- Closes the back of a robot hand's outer palm block and keeps two 2 mm cord sheaths inside its pocket. It comes off for service.
- Datum: wrist axis; x toward the elbow, y toward the thumb, mm.
- The area of the block's flat back that may be covered has its corners at (−77.1, −11.5), (−75.7, −31.4), (−73.1, −48.1), (−38.2, −38.7), (−30.7, −18.0) and (−48.7, −11.5). The plate must not stand out past them.
- The pocket's side walls are 2.5 thick.
- M2.5 threads, 5 deep, at (−70.5, −29.5) and (−39.5, −29).
- Load: only the sheaths' light pressure. People handle the hand, so no sharp corners.
- Dry indoor air; 20 needed yearly.

With almost no load, the cover can be thin and flat. I cut it by laser from 1 mm 5052-H32 sheet, which needs no tooling for 20 a year.

The outline runs 0.5 mm inside the permitted area, so small errors of cutting or fitting don't leave an edge standing out. Over the 2.5 mm side walls it still has 2 mm to rest on. The corners are rounded to 1.5 mm for the hands that hold it.

Two 2.9 mm holes give the M2.5 screws 0.4 mm of play. A 5 mm screw then reaches 4 mm into the block and doesn't touch the bottom of its thread.

The model, in build123d:

```python
"""Ulnar plate."""

from build123d import *

HINGE_GAP = 4  # from a pin to the end face of each link


def frame(x, y, heading):
    """A place in the palm's plane. On a hinge x points to the moving link; on an edge it points outward."""
    return Pos(x, y, 0) * Rot(0, 0, heading)


def on(place, x=0, y=0, z=0):
    return (place * Pos(x, y, z)).position


def way(place, x=0, y=0, z=0):
    return on(place, x, y, z) - place.position


def moved(edge, by):
    return edge * Pos(by, 0, 0)


RING, LITTLE = frame(-76.5, -20, 184), frame(-74.5, -39, 189)
SEAM_Y, SEAM_GAP = -9.5, 2
ULNAR_SEAM = frame(0, SEAM_Y - SEAM_GAP, 90)
LITTLE_SIDE = frame(-71, -47.5, 285)
PLATE_T, PLATE_INSET, PLATE_R, PLATE_HOLE = 1, 0.5, 1.5, 2.9  # back plates
ULNAR_SCREWS = [(-70.5, -29.5), (-39.5, -29)]
FOLD = frame(-42.5, SEAM_Y, 250)  # y runs along the hinge toward the wrist
ULNAR_FOLD = FOLD * Rot(0, 0, 180)
FOLD_LUGS = (0, 5, 9.5, 14)  # where the knuckles of the two blocks change over
ULNAR_HEEL = FOLD * frame(0, FOLD_LUGS[-1], 90)


def corners(*edges):
    """The corners of the outline that these edges enclose."""
    points = []
    for a, b in zip(edges, edges[1:] + edges[:1]):
        along, normal = way(a, y=1), way(b, x=1)
        point = a.position + along * ((b.position - a.position).dot(normal) / along.dot(normal))
        points.append((point.X, point.Y))
    return points


def rounded(points, radius):
    with BuildSketch() as shape:
        Polygon(*points, align=None)
        fillet(shape.vertices(), radius)
    return shape.sketch


ULNAR_FOLD_WALL = moved(ULNAR_FOLD, -HINGE_GAP)


def plate_plan(edges, screws):
    with BuildSketch() as plan:
        add(rounded(corners(*[moved(edge, -PLATE_INSET) for edge in edges]), PLATE_R))
        with Locations(*screws):
            Circle(PLATE_HOLE / 2, mode=Mode.SUBTRACT)
    return plan.sketch


ULNAR_PLATE = (RING, LITTLE, LITTLE_SIDE, ULNAR_HEEL, ULNAR_FOLD_WALL, ULNAR_SEAM)

with BuildPart() as plate:
    extrude(plate_plan(ULNAR_PLATE, ULNAR_SCREWS), amount=PLATE_T, dir=(0, 0, 1))

result = plate.part
```
